A hand lever locks each spread arm of a folding drone through a link. Design the lever; we build 120,000 a year.

Datum: the arm's hinge axis at mid-height. x runs out along the arm, z along the hinge. All places are for the shut latch.

- Pivot: 6 mm bolt at (5, -56), between fork cheeks about 53.7 mm apart.
- Link: 6 mm thick, on a 6 mm pin at (90, -56) with 20.4 mm of grip. Its other end is at (36, -60), between lugs 20.4 mm wide.
- Stop: a collar on the arm's root, x = 106 to 111, y = -46.
- Safety catch: a 4 mm pin enters from +z at (104.5, -56.5).
- Lock sensor: looks toward -y from (22, -66.9, 9); it needs metal within 1.5 mm.

The link pushes with 700 N at rest and up to 1,300 N at full thrust. The arm tube's surface lies at y = -42 beyond x = 112, and a gloved hand must get hold of the lever there.

The lever has to straddle the link and its lugs, so it is a channel open toward the arm. It is 52.6 mm wide at the pivot, which leaves about half a millimetre or more to each cheek, and narrows to 20.4 mm at the link pin and grip.

The link's line passes 6.3 mm from the pivot. At rest its 700 N therefore hold the lever shut with 4.4 N m, and a heel on the flanges takes this on the collar.

The back is 3.5 mm thick with its inner face at y = -67.5. The sensor sees it across 0.6 mm and loses it when the lever lifts. The catch pin enters a 5 mm hole in one flange.

Past the collar the flanges drop away, which leaves about 20 mm for fingers above the tube. They deepen again toward the end at x = 160.

At this number it is die-cast in A380, with draft toward the open side, and painted. Only the holes are machined, those for the pins reamed in line.

CAD program (CadQuery, mm):

```python
"""Latch lever."""

import cadquery as cq

DRAFT = 1
CORE_DRAFT = 2
SENSOR_AT = (22, 9)
ARM_OFFSET = 18
ROOT_END = 112
COLLAR = 56
LEVER_PIN = (5, -56)
LINK_PIN = (90, -56)
PIN_D = 6
PIN_GRIP = 20.4
LUG_R = 7
LEVER_BACK, LEVER_T, LEVER_END, LEVER_H, LEVER_CURL = -71, 3.5, 160, 52.6, 13
CATCH_AT = (104.5, -56.5)
CATCH_PIN = 4


def outline(points):
    """A closed sketch through corners (x, y) or (x, y, radius)."""
    sketch = cq.Sketch().polygon([p[:2] for p in [*points, points[0]]])
    for x, y, radius in (p for p in points if len(p) == 3):
        sketch = sketch.vertices(cq.selectors.NearestToPointSelector((x, y, 0))).fillet(radius).reset()
    return sketch


def both_sides(points):
    """An outline from its half at +y."""
    return [*[(p[0], -p[1], *p[2:]) for p in points], *reversed(points)]


LEVER_RELIEF = [(SENSOR_AT[0] - 4, LEVER_BACK), (SENSOR_AT[0] - 5, LEVER_BACK + LEVER_T + 0.5), (LEVER_PIN[0] - LUG_R - 1, LEVER_PIN[1] - 5)]  # clears the frame as the lever opens


def cast_latch_lever():
    """A channel that is open toward the arm and narrows to a grip; a heel on its flanges stops on the root's last collar."""
    start, lug, stop = LEVER_PIN[0] - LUG_R, LEVER_PIN[1] + LUG_R, -ARM_OFFSET - COLLAR / 2
    body = (
        cq.Workplane(cq.Plane((0, LEVER_BACK, 0), (1, 0, 0), (0, 1, 0)))
        .placeSketch(outline(both_sides([(start, LEVER_H / 2), (30, LEVER_H / 2, 10), (68, PIN_GRIP / 2, 10), (LEVER_END, PIN_GRIP / 2, 4)])))
        .extrude(26, taper=DRAFT)
    )
    core = (
        cq.Workplane("XZ", origin=(0, LEVER_BACK + 26, 0))
        .placeSketch(outline(both_sides([(start - 5, LEVER_H / 2 - 3.2), (29, LEVER_H / 2 - 3.2, 7), (67, PIN_GRIP / 2 - 3.2, 13), (LEVER_END + 5, PIN_GRIP / 2 - 3.2)])))
        .extrude(26 - LEVER_T, taper=CORE_DRAFT)
    )
    profile = (
        cq.Workplane("XY", origin=(0, 0, -30))
        .placeSketch(outline([
            *LEVER_RELIEF, (start - 1, lug - 6), (start + 4, lug, 4), (100, lug), (104, stop), (ROOT_END, stop),
            (124, LEVER_BACK + 9, 8), (LEVER_END - 14, LEVER_BACK + 6, 14), (LEVER_END + 1, LEVER_BACK + LEVER_CURL),
            (LEVER_END + 1, LEVER_BACK),
        ]))
        .extrude(60)
    )
    return body.cut(core).intersect(profile)


pin_holes = cq.Workplane("XY").pushPoints([LEVER_PIN, LINK_PIN]).circle(PIN_D / 2).extrude(LEVER_H, both=True)
catch_hole = cq.Workplane("XY").center(*CATCH_AT).circle((CATCH_PIN + 1) / 2).extrude(PIN_GRIP / 2 + 1)

result = cast_latch_lever().cut(pin_holes).cut(catch_hole)
```
